Fans in a disk enclosure must lift out by hand without tools, so each of the 6,000 used a year sits in a holder on the rear of a steel wall. With the fan's axis and the wall's rear face as datum, the wall has a 76.4 mm bore, upward-open hooks 49 mm to each side with 2.2 mm of room behind them and tips 5.3 mm above the axis, and a 6 mm hole 86 mm above. The hooks are 8 mm wide, carry a 2 mm lug 3.7 mm below the axis, and leave windows in the wall that end 6.5 mm above it. The next fan is 115 mm away and the case's cover 119 mm up; just under the cover, 118.5 mm up, the wall's top flange reaches 13 mm back. The fan is 80 x 80 x 25 mm, weighs 105 g and has 4.3 mm holes 71.5 mm apart for rubber mounts, which keep it 1.5 mm off its seat and have heads reaching 3.5 mm behind the seat's face; air must not leak round the fan, and V-0 plastic is required.

Seat, lugs, latch and handle come out of one mould in PC-ABS V-0, so nothing loose is left in the hand.

A box of 88 mm with 2 mm walls surrounds the fan with about 2 mm to spare. Its seat stands 4.5 mm off the wall, so the mounts' heads clear the steel by 1 mm. The mounts would leave a 1.5 mm slit under the fan. A collar round the bore, 1.2 mm high, closes all but 0.3 mm of it, so the rubber still isolates.

Two lugs, 2 mm thick, drop into the hooks. They make the holder 110 mm wide, inside the 115 mm pitch, and reach 12 mm above the axis, so they also cover the hooks' windows. Lifted by 3.7 + 5.3 = 9 mm they are free, with the handle's top at 109 mm, still under the wall's flange; the holder then comes 14 mm back before it rises out. A flat handle, 20 x 2 mm, rises 100 mm above the axis, and its 5 mm peg snaps into the wall's hole. Bending it back by the peg's 0.7 mm over 42 mm strains it by only 1.5 x 2 x 0.7 / 42² = 0.12 %. A cross rib at its top is what the fingers pinch to free and lift it.

CAD program (CadQuery, mm):

```python
"""Fan holder. The fan's axis is x = y = 0 and the wall's rear face z = 0; z points to the rear and y down."""

import math
import cadquery as cq

SHEET = 0.8
DRAFT = 0.75
FAN_S = 80
FAN_P = 71.5
FAN_BORE = 76.4
HOLDER_S, HOLDER_DECK, HOLDER_WALL, MOUNT_GAP, SEAL_GAP = 88, 4.5, 2, 1.5, 0.3
HOOK_X = 49
HOOK = dict(type="lance", w=8, l=13, h=3)
HANDLE_W, HANDLE_UP, HANDLE_PEG_D, HANDLE_PEG_UP = 20, 100, 5, 86


def tan(degrees):
    return math.tan(math.radians(degrees))


def span(size, middle=0):
    return middle - size / 2, middle + size / 2


def drafted(xs, ys, zs, radius=0, draft=DRAFT, true_at=None):
    """A block that narrows from the first of zs to the second, and is xs by ys at true_at; radius: its left corners."""
    more = abs((zs[1] if true_at is None else true_at) - zs[0]) * tan(draft)
    foot = cq.Sketch().rect(xs[1] - xs[0] + 2 * more, ys[1] - ys[0] + 2 * more)
    if radius:
        foot = foot.vertices("<X").fillet(radius)
    return (
        cq.Workplane("XY", origin=(sum(xs) / 2, sum(ys) / 2, zs[0]))
        .placeSketch(foot)
        .extrude(zs[1] - zs[0], taper=draft)
    )


inside, lug = span(HOLDER_S - 2 * HOLDER_WALL), HOOK["l"] / 2 - HOLDER_WALL - SHEET
holder = drafted(span(HOLDER_S), span(HOLDER_S), (0, 22), 5)
holder = holder.union(drafted(span(2 * HOOK_X + 12), (-12, lug), (0, HOLDER_WALL), 2))

# A springy handle: its peg latches in the fan wall, and its rib is pinched to free and lift it
peg = (
    cq.Workplane("XZ", origin=(0, -HANDLE_PEG_UP, 0))
    .polyline([(0, 0), (HANDLE_PEG_D / 2, 0), (HANDLE_PEG_D / 2 - 0.05, -0.7), (0, -0.7)])
    .close()
    .revolve(360, (0, 0, 0), (0, 1, 0))
)
holder = (
    holder.union(drafted(span(HANDLE_W), (-HANDLE_UP, 0), (0, HOLDER_WALL), 2))
    .union(drafted(span(HANDLE_W - 5), span(1.3, 2 - HANDLE_UP), (HOLDER_WALL, 10)))
    .union(peg)
)

holder = holder.cut(drafted(inside, inside, (22, HOLDER_DECK), 3, true_at=22))
holder = holder.cut(drafted(inside, inside, (0, HOLDER_DECK - HOLDER_WALL), 3))

# a collar closes the gap that the rubber mounts leave
collar = (
    cq.Workplane("XY", origin=(0, 0, HOLDER_DECK))
    .circle(FAN_BORE / 2 + 1.5)
    .extrude(MOUNT_GAP - SEAL_GAP)
)
# the lead's notch
notch = cq.Workplane("XY", origin=(0, -(HOLDER_S + FAN_S / 2) / 2, 19.5)).rect(8, HOLDER_S - FAN_S / 2).extrude(2.5)
bore = cq.Workplane("XY").circle(FAN_BORE / 2).extrude(22)
mounts = (
    cq.Workplane("XY")
    .rect(FAN_P, FAN_P, forConstruction=True)
    .vertices()
    .circle(4.3 / 2)
    .extrude(22)
)
holder = holder.union(collar).cut(notch).cut(bore).cut(mounts)

result = holder
```
